- Keeps dust and knocks off a signal receptacle from the factory until the customer plugs the cable in, then is thrown away.
- Datum: the top of the receptacle's square flange.
- Receptacle: a round metal shell, 18.6 mm across, standing 9.5 mm above the datum. Its socket is blind, 14 mm across and 8 mm deep.
- Screw heads on the flange leave 21.8 mm free across the shell, up to 2.7 mm high.
- It must stay on in transport and come off by hand without a tool: 15 to 35 N.
- It must be seen at once, so that nobody leaves it on.
- 20,000 a year, at the lowest cost.

A throw-away cap that must stretch over a metal shell is moulded in LDPE, in red so that it is noticed.

Gripping along the whole skirt would make the pull depend on every small error. Here the bore is 18.8 mm or more, loose on the shell, and only a bead near the mouth grips. It measures 18.3 mm, 0.3 mm under the shell, and has ramps on both sides so that it slides on and off and leaves the mould without tearing.

A bead unbroken all round also shuts air in. Pushed straight on, it closes round the shell for the last 7 mm and squeezes about 3.1 cm³ of air into 1.2 cm³. That is 0.16 MPa over the shell's 272 mm², a push of some 43 N against a grip of 15 to 35 N, so the cap can lift and work its way off. So a groove crosses the bead, 1 mm wide and 0.3 mm deep, running along the shell, to let the air out. Even when the cap is pushed on in a quarter of a second, the air then pushes back with less than 1 N. The groove takes under 2% of the bead's length, so the grip stays, and it ends 0.1 mm short of the skirt, which keeps its full thickness. Dust stays out of the socket, because the cap's floor lies on the shell's end.

The skirt is 0.9 mm thick, which lets the bead stretch. At its mouth it is 20.7 mm across, so it passes between the screw heads, and it ends 0.8 mm above the flange. The top is 1.3 mm thick and 25 mm across. Its overhanging rim gives the fingers something to pull.

The model, in CadQuery:

```python
"""Encoder cap."""

import cadquery as cq

SIGNAL_D = 18.6
SIGNAL_CAP = (SIGNAL_D, 10, 25, 18.3)
CAP_WALL, CAP_TOP, CAP_BAND = 0.9, 1.3, 2
CAP_PLAY, CAP_BEAD, CAP_RAMP = 0.2, 1.5, 1  # only the bead near the mouth grips, 15 to 35 N to pull off
CAP_VENT_W, CAP_VENT_H = 1, 0.3  # groove across the bead, which lets the air out


def shipping_cap(d, length, rim, bead):
    """Its floor lies on z = 0, the end of the receptacle's shell, 9.5 above the flange. The skirt hangs below; the bead near its mouth stretches over the receptacle."""
    bore, end = (d + CAP_PLAY) / 2, CAP_TOP - length
    mouth = bore + 0.15
    skirt = mouth + CAP_WALL
    cap = (
        cq.Workplane("XZ")
        .polyline([(0, 0), (bore, 0), (mouth, end + CAP_BEAD + 2 * CAP_RAMP), (bead / 2, end + CAP_BEAD + CAP_RAMP), (bead / 2, end + CAP_RAMP), (mouth, end),
                   (skirt - 0.08, end), (skirt + 0.05, -CAP_BAND), (skirt + 0.55, -CAP_BAND), (skirt + 0.6, 0), (rim / 2, 0), (rim / 2, CAP_TOP), (0, CAP_TOP)])
        .close()
        .revolve(360, (0, 0), (0, 1))
        .faces(">Z")
        .edges("%CIRCLE")
        .fillet(0.4)
    )
    vent = (
        cq.Workplane("XY")
        .box(CAP_VENT_W, 2, CAP_BEAD + 2 * CAP_RAMP, centered=(True, False, False))
        .translate((0, bead / 2 + CAP_VENT_H - 2, end))
    )
    return cap.cut(vent)


result = shipping_cap(*SIGNAL_CAP)
```
